Pressing this cap with a finger frees the hand lock of a prosthetic knee, by pushing a sliding bolt back through 5 mm against a catch of about 14 N. The bolt ends in an M3 stud, 4 mm long, that stands out of the fork's outer face through a 4 mm bore; the cap screws onto it and must also stop the bolt at that face when the lock is off. There the cap should lie flush in the leg's cover, whose surface is 6.5 mm from the fork's face and has an 11.8 mm hole round the stud. The clinic's order comes to 250 a year.

A finger needs a broad face and the bolt needs a stop, and one round cap gives both. It is turned from 6061 bar, which is light and easily strong enough for 14 N, and painted to match the cover.

Its diameter of 11 leaves 0.4 all round in the cover's hole. Its height of 6.5 brings it flush with the cover when the lock is off, so clothing can't catch it. With the lock on it stands 5 mm proud, which shows the wearer the state and gives him something to press.

The flat underside is much wider than the 4 mm bore, so it lands on the fork and stops the bolt. The M3 hole is blind and 5.5 deep: the 4 mm stud doesn't bottom, and 1 mm of metal closes the top. A 0.6 chamfer breaks the edge that the finger meets.

The part in build123d (millimetres):

```python
"""Lock release."""

from build123d import *

RELEASE_D = 11
RELEASE_HIGH = 6.5
RELEASE_HOLE = 5.5


def turned(points):
    """A half section in (r, z); a third number makes the step to that point an arc of that radius."""
    with BuildSketch(Plane.XZ) as section:
        with BuildLine():
            for a, b in zip(points, [*points[1:], points[0]]):
                RadiusArc(a[:2], b[:2], b[2]) if len(b) > 2 else Line(a[:2], b[:2])
        make_face()
    return section.sketch


r = RELEASE_D / 2
with BuildPart() as cap:
    revolve(turned([(1.5, 0), (r, 0), (r, RELEASE_HIGH - 0.6), (r - 0.6, RELEASE_HIGH), (0, RELEASE_HIGH), (0, RELEASE_HOLE), (1.5, RELEASE_HOLE)]))  # M3

result = cap.part
```
